- Holds a satellite positioning module behind the tail of a small quadcopter, with as much sky above it as the antennas over the tail leave, and steadies a capacitor.
- Datum: midway between the rear posts, on the lower plate. Posts: x = ±11 mm, 5 mm across.
- Module: 18 x 18 x 3.8 mm on 0.8 mm tape, with a 16 mm ceramic antenna on top. It should lie level when the craft flies 27 degrees nose down. Four thin wires come from ahead, and its lamps must be visible.
- Two straps over the module, 7.4 mm apart, each need an M2 plastics screw 4 mm long at 11.5 mm either side of the middle.
- Capacitor: 10 x 12.5 mm, to be glued. Its foot is 7 mm ahead and 12.4 mm up, rising 10 degrees toward the tail.
- Two 2.4 mm battery wires drop between the posts.
- Crash load about 1 N. 300 a year; no elastic plastics.

One sintered PA12 piece does both jobs and needs no screws to the frame.

- The pocket is 18.5 mm square and 4.6 mm deep, with 1.1 mm walls, and slopes 27 degrees down toward the tail. The module's board ends level with the rim, so the ceramic antenna stands clear above it.
- A window in the front wall takes the wires, and a 1.5 mm hole in each side shows the lamps.
- Four bosses beside the pocket have 1.7 mm pilot holes for the strap screws.
- Two rings, 8.5 mm high, stand on the lower plate, which sets the height. Their loose bores have short ribs, reamed to 4.96 mm, which grip the 5 mm posts. Webs of 2.6 mm join them to the pocket.
- A 3 x 3 mm bar between the rings carries the capacitor's cradle, cut 0.1 mm over its diameter for a film of glue. The battery wires pass under the bar.

It is sintered with the rings upright.

The model, in build123d:

```python
"""Satellite tray. Holds the satellite module, sloping back so that it lies level in forward flight, and cradles the capacitor.
The origin is the craft's: the brief's datum lies at (0, 28.5, 10), and the tail points to +y."""

from build123d import *

DECK = 10
POST_D = 5
FRONT_POST = (11.4, -23.6)
REAR_POST = (11, 28.5)
CAP_D = 10
CAP_L = 12.5
CAP_TILT = 10
CAP_FOOT = (0, 21.5, 22.4)
CAP_SEAT = CAP_D + 0.1  # room for a film of silicone
SLEEVE_D = 7
GRIP, BORE_RELIEF, BORE_CHAMFER = 0.04, 0.34, 0.3  # the ribs are reamed this much under the post; the bore is this much wider than they are
REAM_STOCK = 0.25  # the ribs are drawn as sintered, with this much on the diameter for the reamer
RIBS, RIB_ARC, RIB_L, RIB_RAMP, RIB_INSET = 3, 20, 1.5, 0.6, 2
TAPE = (10, 0.8)  # side and thickness of the foam tape under the satellite module
POCKET_PLAY = 0.25
GPS = (18, 3.8)  # side and thickness of the board with its parts
TRAY_POCKET = GPS[1] + TAPE[1]
TRAY_SLOPE = 27
TRAY_AT = (32.6, 19.6)  # y and z of the front of its rim
TRAY_WALL, TRAY_DEPTH = 1.1, 5.8
TRAY_L = GPS[0] + 2 * (TRAY_WALL + POCKET_PLAY)
TRAY_RING_H = 8.5
BOSS_X, BOSS_D = 11.5, 4.6
BOSS_AT = (6.6, 14)
BOSS_RISE = 1.6
TRAY_PILOT, TRAY_SCREW = 1.7, 4
TRAY_WINDOW = (6, 3.6, 2.6)  # x, width and height: for the module's wires
TRAY_PEEP = 1.5  # in each side, to see the module's lamps
TIE, TIE_TOP = (3, 3), 16.5  # section of the bar between the rings
CRADLE = (7.4, 3.6)  # on that bar, for the capacitor
POSTS = [(s * x, y) for x, y in (FRONT_POST, REAR_POST) for s in (-1, 1)]
TRAY_BOSSES = [(s * BOSS_X, y) for y in BOSS_AT for s in (-1, 1)]
UP = (Align.CENTER, Align.CENTER, Align.MIN)
DOWN = (Align.CENTER, Align.CENTER, Align.MAX)
TRAY = Pos(0, *TRAY_AT) * Rot(-TRAY_SLOPE, 0, 0)
CAN = Pos(CAP_FOOT) * Rot(CAP_TILT - 90, 0, 0)


def half_section(points):
    """The section (radius, z) of a round piece, in the XZ plane."""
    with BuildSketch(Plane.XZ) as sketch:
        with BuildLine():
            Polyline(*points, close=True)
        make_face()
    return sketch.sketch


def grip_bore(d, low, high, bands, rib_length=RIB_L):
    """The room inside a sleeve, from z low to high: a loose bore with chamfered mouths, less a set of ramped ribs at each height in bands, which are reamed to d."""
    r, land, half = (d + BORE_RELIEF) / 2, (d - REAM_STOCK) / 2, rib_length / 2
    with BuildPart() as rib:
        revolve(half_section([(land, -half), (land, half), (r, half + RIB_RAMP), (r + 0.1, 0), (r, -half - RIB_RAMP)]), revolution_arc=RIB_ARC)
    with BuildPart() as bore:
        revolve(half_section([(0, low), (r + BORE_CHAMFER, low), (r, low + BORE_CHAMFER), (r, high - BORE_CHAMFER), (r + BORE_CHAMFER, high), (0, high)]))
        with Locations(*[(0, 0, z) for z in bands]):
            with PolarLocations(0, RIBS, 90 - RIB_ARC / 2):
                add(rib.part, mode=Mode.SUBTRACT)
    return bore.part


room = TRAY_L - 2 * TRAY_WALL
with BuildPart() as tray:
    with BuildSketch(Plane(TRAY)):
        with Locations((0, TRAY_L / 2)):
            RectangleRounded(TRAY_L, TRAY_L, 1)
        with Locations(*[(0, y) for y in BOSS_AT]):
            SlotCenterToCenter(2 * BOSS_X, BOSS_D)
    extrude(amount=-TRAY_DEPTH)
    with Locations(*[TRAY * Pos(x, y) for x, y in TRAY_BOSSES]):
        Cylinder(BOSS_D / 2, BOSS_RISE, align=UP)
    with BuildSketch(Plane.XY.offset(DECK)):
        with Locations(*POSTS[2:]):
            Circle(SLEEVE_D / 2)
    extrude(amount=TRAY_RING_H)
    for x in (room / 2, -room / 2 - 2.6):  # webs from the rings to the tray
        with BuildSketch(Plane.YZ.offset(x)):
            Polygon((REAR_POST[1], DECK), (REAR_POST[1] + 6, DECK), (REAR_POST[1] + 8, DECK + 3), (REAR_POST[1] + 6, DECK + TRAY_RING_H), (REAR_POST[1], DECK + TRAY_RING_H), align=None)
        extrude(amount=2.6)
    with Locations((0, REAR_POST[1], TIE_TOP)):
        Box(2 * REAR_POST[0], *TIE, align=DOWN)
        Box(CRADLE[0], TIE[0], CRADLE[1], align=UP)
    with Locations(CAN):
        Cylinder(CAP_SEAT / 2, CAP_L, align=UP, mode=Mode.SUBTRACT)
    with Locations(TRAY * Pos(0, TRAY_L / 2)):
        Box(room, room, 2 * TRAY_POCKET, mode=Mode.SUBTRACT)
    with Locations(TRAY * Pos(TRAY_WINDOW[0], 0, -TRAY_POCKET)):
        Box(TRAY_WINDOW[1], 3 * TRAY_WALL, TRAY_WINDOW[2], align=UP, mode=Mode.SUBTRACT)
    with Locations(TRAY * Pos(0, sum(BOSS_AT) / 2, -TRAY_POCKET / 2) * Rot(0, 90, 0)):
        Hole(TRAY_PEEP / 2)
    with Locations(*[TRAY * Pos(x, y, BOSS_RISE) for x, y in TRAY_BOSSES]):
        Hole(TRAY_PILOT / 2, TRAY_SCREW)
    with Locations(*POSTS[2:]):
        add(grip_bore(POST_D - GRIP, DECK, DECK + TRAY_RING_H, [DECK + TRAY_RING_H - RIB_INSET]), mode=Mode.SUBTRACT)

result = tray.part
```
